- Closes the lower end of a robot's turning column and holds the nut of a ball spline, which drives the arm.
- Datum: column axis and the column's lower face, z up, x toward the tube.
- Column: 175 mm outside, seat 153 mm and 10 mm deep, bore 152 mm above; eight M5 threads on a 164 mm circle, the first at 22.5° from x.
- Spline nut: body 80 mm; flange 124 mm with two flats 88 mm apart across x, z = 7 to 27; four M8 screws on a 102 mm circle, at 60, 120, 240 and 300° from x, put in from below.
- A ball screw's lower bearing, 22 × 7 mm, 55 mm off the axis toward −y, z = 43 to 50.
- An 18 mm tube slides past, 57 mm off the axis.
- The arm's hub rises to z = −17; its 92 mm boss, with a buffer on top, goes on up to the nut.
- Loads: 350 N m torque, 300 N m tilt.
- 400 a year.

Everything here is centred on one axis except the small bearing and the tube, so the part is turned from 6061-T6 in two chuckings; a mill adds the off-centre seat and holes.

A 10 mm flange closes the column, 7 mm clear of the rising hub, and an 8 mm spigot centres it. From below, a 126 mm recess takes the nut's flange and lets the hub's boss follow it. Above the recess stays a 23 mm web with an 80 mm bore, which guides the nut and has room for the M8 threads.

Torque passes by friction: 350 N m asks 1.7 kN of each M8 and 0.5 kN of each M5. Tilt adds 4 × 300 / (8 × 0.164) = 0.9 kN of pull on the worst M5.

The bearing seat is 0.02 mm tight. The tube has 1 mm of play.

The part in CadQuery (millimetres):

```python
"""Column base. Here z = 0 is its own lower face, 10 mm below the column's."""

import math
import cadquery as cq

COLUMN_D = 175
COLUMN_Z = 1336
BASE_Z, BASE_H, BASE_PCD, BASE_SEAT = 1326, 60, 164, 153
NUT_D = 80
NUT_FLANGE = 124
NUT_Z = 1343
NUT_PCD = 102
SCREW_AT = (0, -55)
WRIST_TUBE_AT = (57, 0)
TUBE_D = 18
WIDE_FIT = 0.12
TIGHT = 0.02
CLEAR = {3: 3.4, 4: 4.5, 5: 5.5, 6: 6.6, 8: 9, 10: 11, 12: 13.5, 16: 17.5}
SINK = {4: 8, 5: 9, 6: 11, 8: 15, 10: 18, 12: 20, 16: 25}
BEARINGS = {"608": (8, 22, 7), "6001": (12, 28, 8), "6002": (15, 32, 9), "6005": (25, 47, 12), "3207": (35, 72, 27)}  # bore, outside, width
LEAD_IN = 0.5

NUT_SCREWS = [
    (NUT_PCD / 2 * math.cos(math.radians(a)), NUT_PCD / 2 * math.sin(math.radians(a)))
    for a in (60, 120, 240, 300)
]

flange_r, flange_z = COLUMN_D / 2, COLUMN_Z - BASE_Z
seat_r, seat_z = (BASE_SEAT - WIDE_FIT) / 2, 18
body_r = 150 / 2
recess_r, recess_z = (NUT_FLANGE + 2) / 2, NUT_Z + 20 - BASE_Z
bore_r = NUT_D / 2

# Half section of a round piece, with its corners broken.
section = [
    (recess_r + LEAD_IN, 0),
    (flange_r - LEAD_IN, 0),
    (flange_r, LEAD_IN),
    (flange_r, flange_z - LEAD_IN),
    (flange_r - LEAD_IN, flange_z),
    (seat_r, flange_z),
    (seat_r, seat_z - LEAD_IN),
    (seat_r - LEAD_IN, seat_z),
    (body_r, seat_z),
    (body_r, BASE_H - LEAD_IN),
    (body_r - LEAD_IN, BASE_H),
    (bore_r + LEAD_IN, BASE_H),
    (bore_r, BASE_H - LEAD_IN),
    (bore_r, recess_z + LEAD_IN),
    (bore_r + LEAD_IN, recess_z),
    (recess_r, recess_z),
    (recess_r, LEAD_IN),
]

base = cq.Workplane("XZ").polyline(section).close().revolve(360, (0, 0), (0, 1))

# Clearance holes from below, counterbored for cap screws.
base = (
    base.copyWorkplane(cq.Workplane("YX"))
    .polarArray(BASE_PCD / 2, 22.5, 360, 8)
    .cboreHole(CLEAR[5], SINK[5], 5 + 0.5, flange_z)
)

top = cq.Workplane("XY", origin=(0, 0, BASE_H))
base = base.copyWorkplane(top).pushPoints(NUT_SCREWS).hole(8, BASE_H)
base = base.copyWorkplane(top).pushPoints([WRIST_TUBE_AT]).hole(TUBE_D + 1, BASE_H)

# A fitted bore with a lead-in.
base = (
    base.copyWorkplane(top)
    .pushPoints([SCREW_AT])
    .hole(BEARINGS["608"][1] - TIGHT, BEARINGS["608"][2])
    .edges(cq.selectors.NearestToPointSelector((*SCREW_AT, BASE_H)))
    .chamfer(LEAD_IN)
)
base = base.copyWorkplane(top).pushPoints([SCREW_AT]).hole(16, 10)

result = base
```
